Needed: 400 a year of a bracket that holds a camera's roll housing above the lid of a sewer crawler, one on each side of the housing. Taking the lid's top and the housing's side face as datums, the housing's underside is 14 mm up and its side has four M3 threads, each for 4.5 mm of screw, at heights of 32.5 and 46.5 and 15 mm either side of the bracket's middle; the lid has two more, 8.3 mm out from the side face and also at ±15, and its own screws leave 19 mm of room outward. If the crawler overturns, its weight of 92 N can push the housing sideways at a height of 39.5 mm, and everything is hosed down after use.

The two sets of threads lie on faces at right angles, so an angle bent from sheet joins them with one bend. I choose 304, because the bracket stands bare in sewage and wash water.

The thickness follows from the sideways push. Each bracket takes half, 46 N. Even as a free cantilever, 46 × 39.5 = 1.8 N m acts on a section 40 mm wide and 1.5 mm thick. Its 15 mm³ give 121 MPa, a little over half the yield stress.

With 1.5 mm of sheet, an M3 × 6 screw enters 4.5 mm, the full use of the threads.

The upright is 55.5 mm high, which leaves 9 mm above the upper holes. The foot reaches 13.5 mm out, within the 19 mm allowed. All holes are 3.4 mm, the inside bend radius is 1.5 mm, and the free corners are rounded to 3 mm for the hands that clean it.

CAD program (CadQuery, mm):

```python
"""Housing bracket."""

import cadquery as cq

CLEAR = {2: 2.4, 2.5: 2.9, 3: 3.4, 4: 4.5, 5: 5.5}
WHEEL_R = 65
TUB_TOP = 35
LID_T = 8
DECK = WHEEL_R + TUB_TOP + LID_T
ROLL_Z = 147.5
BRACKET_T = 1.5
BRACKET_W = 40
BRACKET_H = 55.5
BRACKET_FOOT = 13.5
BRACKET_R = 3
BRACKET_SCREWS = [(y, z) for y in (-15, 15) for z in (-7, 7)]
FOOT_SCREWS = [(8.3, y) for y in (-15, 15)]

# the section of a bent strip in XZ; the inside radius is one thickness
bracket = (
    cq.Workplane("XZ")
    .moveTo(0, BRACKET_H)
    .lineTo(0, 2 * BRACKET_T)
    .tangentArcPoint((2 * BRACKET_T, 0), relative=False)
    .lineTo(BRACKET_FOOT, 0)
    .lineTo(BRACKET_FOOT, BRACKET_T)
    .lineTo(2 * BRACKET_T, BRACKET_T)
    .tangentArcPoint((BRACKET_T, 2 * BRACKET_T), relative=False)
    .lineTo(BRACKET_T, BRACKET_H)
    .close()
    .extrude(BRACKET_W / 2, both=True)
    .edges("(|X and >Z) or (|Z and >X)")
    .fillet(BRACKET_R)
)

wall_holes = (
    cq.Workplane("YZ", origin=(0, 0, ROLL_Z - DECK))
    .pushPoints(BRACKET_SCREWS)
    .circle(CLEAR[3] / 2)
    .extrude(BRACKET_T)
)
foot_holes = (
    cq.Workplane("XY")
    .pushPoints(FOOT_SCREWS)
    .circle(CLEAR[3] / 2)
    .extrude(BRACKET_T)
)

result = bracket.cut(wall_holes).cut(foot_holes)
```
